Inside the torso of a small figure, something has to hold the wire that carries his mandolin. It spans two plywood cheeks, each 3 mm thick, with inner faces at x = ±20.

Coordinates: x from the torso's middle, y back, z above the table. The wire is 3 mm in diameter. Its inner end is at (7, 21, 272), and it runs level and forward, slanted 14° toward +x. About 31 mm of it stands out in front of your part. The first 11 mm or so of that is glued into a boss of the chest shell, which meets your part's front face and is glued to it. The mandolin weighs 20 g, and the whole figure rocks gently.

Keep within y = 2 to 24 and z = 265 to 285: cords run behind and cranks swing below. The wire must not work loose or change its direction, because the mandolin has to slide onto it and onto a parallel wire at the hand. We make 40 figures a year.

The load is tiny: even if the boss took none of it, 0.2 N at 31 mm is 6 N mm. What matters is a long, true hole and a block that can't twist in the frame.

A beech bar, 46 × 12 × 8 mm, does both. It is long enough to pass through both cheeks and end flush with their outer faces. Being rectangular, it can't turn in its mortises, and it is glued there.

The 12 mm depth gives the wire nearly 12 mm of glued length on the slant. The 8 mm height leaves about 2.5 mm of wood above and below the hole.

The bar is sawn to size and drilled right through at 3.05 mm, which leaves a thin film for glue. The drill is guided in a jig, since the 14° slant sets where the mandolin ends up. A printed bracket could do the job too, but a sawn bar is cheaper and takes wood glue.

The model, in build123d:

```python
"""Stay block. Its centre is the origin, which lies at (0, 15.5, 272) in the figure; the axes run the same way."""

import math
from build123d import *

def polar(r, degrees, about=(0, 0)):
    return (about[0] + r * math.cos(math.radians(degrees)), about[1] + r * math.sin(math.radians(degrees)))


GLUED = 0.05
LEFT_HEADING = -76
ARM_WIRE_D = 3
CHEEK_X = 20
CHEEK_T = 3
STAY_BLOCK_AT, STAY_BLOCK = (15.5, 272), (12, 8)  # mortised through the cheeks; it holds the wire that carries the mandolin
STAY_AT = (7, 21, STAY_BLOCK_AT[1])
STAY_L = 43
STAY = Plane(STAY_AT, z_dir=(*polar(1, LEFT_HEADING), 0)).location  # parallel to the left wrist: the mandolin slides onto both wires


def rod(d, start, way, length):
    return Solid.make_cylinder(d / 2, length, Plane(start, z_dir=way))


def on_stay(d, start=0, end=STAY_L):
    """A round about the mandolin's stay."""
    return rod(d, (0, 0, start), (0, 0, 1), end - start).moved(STAY)


with BuildPart() as bar:
    Box(2 * (CHEEK_X + CHEEK_T), *STAY_BLOCK)
    add(on_stay(ARM_WIRE_D + GLUED, -2).moved(Pos(0, *STAY_BLOCK_AT).inverse()), mode=Mode.SUBTRACT)

result = bar.part
```
